Each C-shaped side plate of a 996 kN press brake carries 498 kN at the bend line, and this part reinforces its outer face round the throat. With y measured back from the bend line and z up from the floor, the 45 mm plate's throat edge runs from (185, 1,380) to an R230 corner at (318, 1,310), down to an R170 corner at (318, 800) and forward to the bed's rear face at y 35; the plate reaches back to y 1,250 and has a 30 x 300 mm reinforcement behind the throat on its inner face. The part also joins the bed to the rear face of the cylinder's head plate (y 185, z 1,380 to 2,040), both of which stand out at least 58 mm from the side plate, and it stays clear of a guard flange that starts at y 380; we need 300 a year.

The side plate is stretched most along the throat's edge, so the added metal belongs there, tied into the bed and the head plate. I use 20 mm S235, flame cut, because it is welded to a frame of the same steel.

- **Front edge:** it follows the throat, with the same R230 and R170 corners.
- **Rear edge:** it stops at y 370, which leaves 10 mm for the weld before the guard's flange. The strip behind the throat is therefore 52 mm wide.
- **Ends:** the foot meets the bed from z 600 to 800, and the top meets the head plate from z 1,380 to 1,660. That gives 200 and 280 mm of joint.
- **Stress:** halfway up the throat, the plate with both reinforcements has 51,980 mm² and 3.99 × 10⁹ mm⁴. Pull and bending add up to 498,000 / 51,980 + 498,000 × 720 × 402 / (3.99 × 10⁹) = 46 MPa. That holds for the straight part only: the rounded corners raise the throat's peak to 102 MPa at the rated force, against a yield of 215 MPa for S235 at 45 mm.
- **Rear corners:** R200 and R100 let the weld run round without a sharp turn.

The model, in OpenSCAD:

```openscad
// Outer doubler.

$fn = 180;

THROAT = 318;
BED_T = 70;
HEAD_Y = [125, 185];
HEAD_Z = [1380, 2040];
// the throat's lower and upper corner: heights, then radii
THROAT_Z = [800, 1310];
THROAT_R = [170, 230];
THROAT_LINE = [
    [HEAD_Y[1], HEAD_Z[0]],
    [THROAT, THROAT_Z[1], THROAT_R[1]],
    [THROAT, THROAT_Z[0], THROAT_R[0]],
    [BED_T / 2, THROAT_Z[0]]
];
// inner and outer; both run from the bed to the head plate
DOUBLER_T = [30, 20];
DOUBLER_FOOT = [730, 600];
DOUBLER_TOP = 1660;
GUARD_Y = [213, 440];
GUARD_FLANGE = 60;

function unit(v) = v / norm(v);
function xy(c) = [c[0], c[1]];

// The arc that rounds corner p between its neighbours a and b.
function corner_arc(a, p, b, radius) =
    let (
        u = unit(a - p),
        v = unit(b - p),
        half = acos(u * v) / 2,
        centre = p + unit(u + v) * radius / sin(half),
        start = p + u * radius / tan(half) - centre,
        from = atan2(start[1], start[0]),
        sweep = -sign(cross(u, v)) * (180 - 2 * half),
        steps = ceil($fn * abs(sweep) / 360)
    )
    [for (k = [0 : steps])
        let (angle = from + sweep * k / steps)
        centre + radius * [cos(angle), sin(angle)]];

// A face from corners [u, v], or [u, v, radius] where one is rounded.
module outline(corners) {
    n = len(corners);
    polygon([
        for (i = [0 : n - 1])
            let (c = corners[i])
            each len(c) == 3
                ? corner_arc(xy(corners[(i + n - 1) % n]), xy(c), xy(corners[(i + 1) % n]), c[2])
                : [c]
    ]);
}

low = DOUBLER_FOOT[1];
rear = GUARD_Y[1] - GUARD_FLANGE - 10;

module doubler() {
    // drawn in (y, z)
    rotate([90, 0, 90])
        linear_extrude(height = DOUBLER_T[1], center = true)
            outline(concat(
                [
                    [BED_T / 2, low],
                    [rear, low, 200],
                    [rear, DOUBLER_TOP, 100],
                    [HEAD_Y[1], DOUBLER_TOP]
                ],
                THROAT_LINE
            ));
}

doubler();
```
